The outermost cover of a 200 A breaker closes its face round handle and trip button. Heights count from the breaker body's front face, which is 105 mm wide; x and y from its centre, y toward the line end.

- The handle turns about an axis at y -12.5, height -34.5. Its grip is 12.5 mm wide; along y it is 9 mm thick at 46.5 mm from the axis and 8 mm at its tip, 61.5 mm from the axis. Its curved skirt is 13.4 mm wide with a radius of 47.5 mm. It swings 18° toward the line end and 20.5° the other way, and this part must stop it there, with up to 130 N.
- Two spring loops at x ±8.3 reach a height of 7.6 mm at y -12.5.
- A 4 mm button at (-9.5, -39.5) is kept in by its 5.2 mm collar, whose top rests at 5.5 mm.
- Screws of 2.9 mm: four from the front at x ±17.5 and ±48, y 46.5; two from behind at (±17.5, -47.5), whose tips reach 4 mm. Round those two the body has sockets of 6.5 mm, 6 mm deep.
- Insulate, and withstand heat from arcs.
- 20,000 a year.

The cover must insulate beside an arc and stop the handle, so I press it from BMC, a glass-filled thermoset that doesn't melt.

It is a shallow lid, 104.5 × 103 × 8 mm, with a face 2.5 mm thick. A raised nose, 26 × 85 mm and 6 mm higher, gives room for the skirt, which rises to 13 mm.

The handle's slot is 14 mm wide. Its ends are the stops: one slopes along the grip's flank, the other meets the grip at its outer lip. More than 5 mm of material stands over the skirt at both ends. A hollow under the face clears the spring loops.

The button passes a hole of 4.25 mm, too small for its collar.

At the line end a solid strip 10 mm wide takes the four front screws, their heads sunk. At the other end two bosses reach into the body's sockets and take the screws from behind in blind holes.

The part in CadQuery (millimetres):

```python
"""Front cover. z counts from the breaker's back; the body's front face lies at z 68."""

from math import atan2, cos, degrees, radians, sin, tan
import cadquery as cq

DRAFT = 0.6
SIDES = (-1, 1)
HEADS = {2.9: (5.5, 2.4), 3: (5.6, 2.4), 4: (8, 3.1), 5: (9.5, 3.7)}  # pan heads: across, high
CLEAR = {2.9: 3.3, 3: 3.5, 4: 4.5, 5: 5.5}  # clearance holes
TAPPING_D = 2.9
DRAFTED_PILOT_D = 2.2
LONG_TAPPING_L = 60
WALL = 2.5
BREAKER_W = 105
POLE = 35
SHOULDER = 68
FACE = 76
NOSE = 82
FACE_HALF, NOSE_HALF, NOSE_YS = 51.5, 13, (-43.5, 41.5)
FACE_SCREWS, FACE_SEAT = [(s * x, 46.5) for s in SIDES for x in (POLE / 2, 48)], 72.5
BUTTON_AT = (-9.5, -39.5)
BUTTON_D = 4
BACK_SCREWS, BACK_SEAT = [(s * POLE / 2, -47.5) for s in SIDES], 12  # from behind, through case and cover into the front cover
FACE_BOSS_D = 6.4
FACE_BOSS_END = 62.3
BAY_YS = (-36, 20)
HANDLE_AT, THROW, RESET = (-12.5, 33.5), 18, 2.5  # degrees to each side, and past OFF
LOOP_ROOM = (26, FACE + 0.5)
SKIRT_RS = (45.5, 47.5)
SKIRT_HALF = 6.7
SKIRT_PLAY = 0.3
SLOT_W = 2 * (SKIRT_HALF + SKIRT_PLAY)
GRIP_ROOT = (4.5, 46.5)
GRIP_TIP = (4, 61.5)


def turned(point, angle, about=(0, 0)):
    """A point given from a pivot, turned by an angle, and counted from the pivot's origin."""
    c, s = cos(radians(angle)), sin(radians(angle))
    return (about[0] + point[0] * c - point[1] * s, about[1] + point[0] * s + point[1] * c)


def heading(start, end):
    return degrees(atan2(end[1] - start[1], end[0] - start[0]))


def around(middle, width):
    return (middle - width / 2, middle + width / 2)


def pad(xs, ys, zs, draft=DRAFT):
    """A drafted block, at full size on its root, the first of zs."""
    width, length, height = (abs(b - a) for a, b in (xs, ys, zs))
    lean = height * tan(radians(draft))
    return (
        cq.Workplane("XY")
        .wedge(width, height, length, lean, lean, width - lean, length - lean)
        .rotate((0, 0, 0), (1, 0, 0), 90 if zs[1] > zs[0] else -90)
        .translate((sum(xs) / 2, sum(ys) / 2, sum(zs) / 2))
    )


def pocket(xs, ys, zs):
    """A drafted pocket, at the given size on its floor, the first of zs."""
    return pad(xs, ys, zs, -DRAFT)


def bosses(places, d, zs, draft=DRAFT):
    """Drafted round bosses, d across on their roots, the first of zs."""
    height = abs(zs[1] - zs[0])
    radii = (d / 2, d / 2 - height * tan(radians(draft)))
    cone = cq.Solid.makeCone(*(radii if zs[1] > zs[0] else radii[::-1]), height)
    return (
        cq.Workplane("XY", origin=(0, 0, min(zs)))
        .pushPoints(places)
        .eachpoint(lambda loc: cone.moved(loc), useLocalCoordinates=True)
    )


def cored(places, d, zs):
    """Drafted round holes, d across on their floors, the first of zs."""
    return bosses(places, d, zs, -DRAFT)


def skirt_room():
    """What the front cover leaves free for the handle's skirt and the springs' loops."""
    radius = SKIRT_RS[1] + SKIRT_PLAY
    skirt = cq.Workplane("YZ").center(*HANDLE_AT).circle(radius).extrude(SLOT_W, both=True)
    return (
        pad(around(0, SLOT_W), around(HANDLE_AT[0], 2 * radius), (NOSE, FACE - WALL), draft=-DRAFT)
        .intersect(skirt)
        .union(pad(around(0, 2 * (NOSE_HALF - WALL)), around(HANDLE_AT[0], LOOP_ROOM[0]), (FACE - WALL, LOOP_ROOM[1])))
    )


under, room = FACE - WALL, skirt_room()
off, on = [[turned((-way * u, v), angle, HANDLE_AT) for u, v in (GRIP_ROOT, GRIP_TIP)] for way, angle in ((1, THROW + RESET), (-1, -THROW))]
lip = off[0][0] + (NOSE - off[0][1]) / tan(radians(heading(*off)))

# its ends stop the handle
slot = pad(around(0, SLOT_W), (lip, NOSE_YS[1]), (NOSE, under)).intersect(
    cq.Workplane("YZ")
    .polyline([(NOSE_YS[0], under), (on[0][0], under), *on, (NOSE_YS[0], on[1][1])])
    .close()
    .extrude(SLOT_W, both=True)
)

cover = (
    pad(around(0, BREAKER_W - 0.5), around(0, 2 * FACE_HALF), (SHOULDER, FACE))
    .edges(">Z")
    .fillet(0.8)
    .union(pad(around(0, 2 * NOSE_HALF), NOSE_YS, (FACE, NOSE)))
    .edges(">Z")
    .fillet(0.8)
    .cut(pocket(around(0, BREAKER_W - 3 * WALL), (WALL - FACE_HALF, NOSE_YS[1]), (under, SHOULDER)))
    .cut(pocket(around(0, 2 * (NOSE_HALF - WALL)), (BAY_YS[1] - 3, NOSE_YS[1] - WALL), (NOSE - WALL, under)))
    .cut(room)
    .cut(slot)
    .cut(cored([BUTTON_AT], BUTTON_D + 0.25, (NOSE, under)))
    .cut(cored(FACE_SCREWS, HEADS[TAPPING_D][0] + 0.6, (FACE_SEAT, FACE)))
    .cut(cored(FACE_SCREWS, CLEAR[TAPPING_D], (FACE_SEAT, SHOULDER)))
    .union(bosses(BACK_SCREWS, FACE_BOSS_D, (under, FACE_BOSS_END)))
    .cut(cored(BACK_SCREWS, DRAFTED_PILOT_D, (BACK_SEAT + LONG_TAPPING_L + 1, FACE_BOSS_END)))
)

result = cover
```
